This is the lowest structural piece of a 215 g quadcopter: it carries four motors and the flight board, and holds up the rest of the frame. Measured from the craft's centre, the motor axes stand at (±38, ±38) mm, each motor with four M2 threads on a 9 mm circle, in line with x and y, and a shaft end that needs a 4 mm hole beneath it; four M2 posts stand 24.5 mm out on the x and y axes, and four M2 board screws 18 mm out on the same axes. Any motor may be pushed up or down with 50 N, the motor leads lie along the top towards the board, aerials work close by, rooms are dry, and 300 are needed a year at low cost.

The plate is flat, so it is routed from sheet. Glass-epoxy laminate, FR4 without copper, is cheaper than carbon and doesn't shadow the aerials. All screw holes are 2.2 mm, and each motor has a 4.2 mm relief.

Four arms run out diagonally and widen towards the middle, where the bending moment grows. Two windows in each take out mass. The weakest section lies across the larger window, 28 mm from the motor axis, with about 7.1 mm of width left in two strips. At 2.4 mm thickness, 50 N gives 50 × 28 / (7.1 × 2.4² / 6) = 205 MPa. The laminate bears about 415 MPa along its warp and 345 MPa across it, but markedly less at 45° to the weave, which is how the arms lie in a plate cut square to the sheet. The margin is therefore smaller than these figures suggest, and an arm of the first plate must bear 50 N up and down before the rest are cut.

Each arm ends in a pad that reaches at least 2.3 mm outward from the motor screws' centres, with a squared outer corner. Ears of 3.4 mm radius surround the posts. A 16 mm window opens the middle under the board. Inside corners are at least 1.1 mm in radius, for a 2 mm cutter.

The part in CadQuery (millimetres):

```python
"""Main plate."""

import math
import cadquery as cq

MOTOR_XY = 38  # each rotor axis from the middle, both ways
MAIN_T = 2.4
SHORT_R = 24.5  # short standoffs, on the x and y axes
SQUARE = 25.5  # the 25.5 mm M2 square of whoop boards and air units
M2_CLEAR = 2.2
CORNER = 1.1  # least inside radius of a plate, for a 2 mm router
QUARTERS = [(1, -1), (-1, -1), (-1, 1), (1, 1)]  # front left, front right, rear right, rear left
MOTORS = [(a * MOTOR_XY, b * MOTOR_XY) for a, b in QUARTERS]
SHORT_POSTS = [(0, -SHORT_R), (SHORT_R, 0), (-SHORT_R, 0), (0, SHORT_R)]
BOARD_R = SQUARE / math.sqrt(2)  # the board's square is turned 45 degrees
BOARD_HOLES = [(BOARD_R, 0), (0, BOARD_R), (-BOARD_R, 0), (0, -BOARD_R)]
MOTOR_R = 4.5  # the motor's four M2 on a 9 mm circle
MOTOR_RELIEF = 4.2  # under the shaft's clip
PAD_LOBE = 2.3  # plate round each motor screw
PAD_HORN = 1.5  # radius of the pad's outer corner
ARM_SIDE = [(24.6, 0), (27.6, 21.5), (36.5, 33.5)]  # the arm's side edge, from the waist to the pad
ARM_END = [(33.5, 38.5), (20, 27.2), (0, 24)]  # its front or rear edge, from the pad to the middle
POST_EAR = 3.4  # round each short standoff
TRUSS_BIG = [(6, 21), (21.6, 25), (21.2, 15.5), (17.5, 11.5)]
TRUSS_SMALL = [(24, 18.5), (24.4, 24.6), (32, 31)]
MAIN_WINDOW = 16  # under the flight board


def corners(body, near, within=1.5):
    """The plate's upright edges that lie by one of these points, or by its mirror images."""

    def is_near(edge):
        c = edge.Center()
        return any(math.dist((abs(c.x), abs(c.y)), (abs(x), abs(y))) < within for x, y in near)

    return body.edges("|Z").filter(is_near)


def rounded(points, radius):
    return cq.Workplane("XY").polyline(points).close().extrude(MAIN_T).edges("|Z").fillet(radius)


def motor_pad():
    """The end of the rear left arm, about its motor: a lobe round each screw, and a horn that takes the knocks."""
    lobe, reach = PAD_LOBE, MOTOR_R + PAD_LOBE
    d = lobe / math.sqrt(2)
    m = reach / math.sqrt(2)
    pad = (
        cq.Workplane("XY")
        .moveTo(-MOTOR_R, lobe)
        .lineTo(-lobe, lobe)
        .lineTo(-lobe, MOTOR_R)
        .threePointArc((-d, MOTOR_R + d), (0, reach))
        .lineTo(reach, reach)
        .lineTo(reach, 0)
        .threePointArc((MOTOR_R + d, -d), (MOTOR_R, -lobe))
        .lineTo(lobe, -lobe)
        .lineTo(lobe, -MOTOR_R)
        .threePointArc((d, -MOTOR_R - d), (0, -reach))
        .threePointArc((-m, -m), (-reach, 0))
        .threePointArc((-MOTOR_R - d, d), (-MOTOR_R, lobe))
        .close()
        .extrude(MAIN_T)
    )
    pad = corners(pad, [(lobe, lobe)], 0.1).fillet(2)
    return corners(pad, [(reach, reach)], 0.1).fillet(PAD_HORN)


def main_plate():
    plate = (
        cq.Workplane("XY")
        .moveTo(*ARM_SIDE[0])
        .threePointArc(ARM_SIDE[1], ARM_SIDE[2])
        .lineTo(*ARM_END[0])
        .threePointArc(ARM_END[1], ARM_END[2])
        .lineTo(0, 0)
        .close()
        .extrude(MAIN_T)
        .union(motor_pad().translate((MOTOR_XY, MOTOR_XY, 0)))
        .cut(rounded(TRUSS_BIG, 1.5))
        .cut(rounded(TRUSS_SMALL, CORNER))
    )
    plate = plate.mirror("YZ", union=True)
    plate = plate.mirror("XZ", union=True)
    # the negative radius turns each ear's seam inward, into the plate
    ears = cq.Workplane("XY").polarArray(-SHORT_R, 0, 360, 4).circle(POST_EAR).extrude(MAIN_T)
    plate = plate.union(ears)
    plate = corners(plate, [(SHORT_R, POST_EAR), (POST_EAR, SHORT_R)], 0.8).fillet(2.5)
    plate = corners(
        plate, [(MOTOR_XY - 3.7, MOTOR_XY - 6.2), (MOTOR_XY - 6.6, MOTOR_XY - 2.2)], 1.4
    ).fillet(CORNER)
    window = (
        cq.Workplane("XY")
        .rect(MAIN_WINDOW, MAIN_WINDOW)
        .extrude(MAIN_T)
        .edges("|Z")
        .fillet(3)
        .rotate((0, 0, 0), (0, 0, 1), 45)
    )
    return plate.cut(window)


MOTOR_SCREWS = [
    (x + a * MOTOR_R, y + b * MOTOR_R)
    for x, y in MOTORS
    for a, b in [(1, 0), (0, 1), (-1, 0), (0, -1)]
]

screw_holes = (
    cq.Workplane("XY")
    .pushPoints(SHORT_POSTS + BOARD_HOLES + MOTOR_SCREWS)
    .circle(M2_CLEAR / 2)
    .extrude(MAIN_T)
)
relief_holes = cq.Workplane("XY").pushPoints(MOTORS).circle(MOTOR_RELIEF / 2).extrude(MAIN_T)

result = main_plate().cut(screw_holes).cut(relief_holes)
```
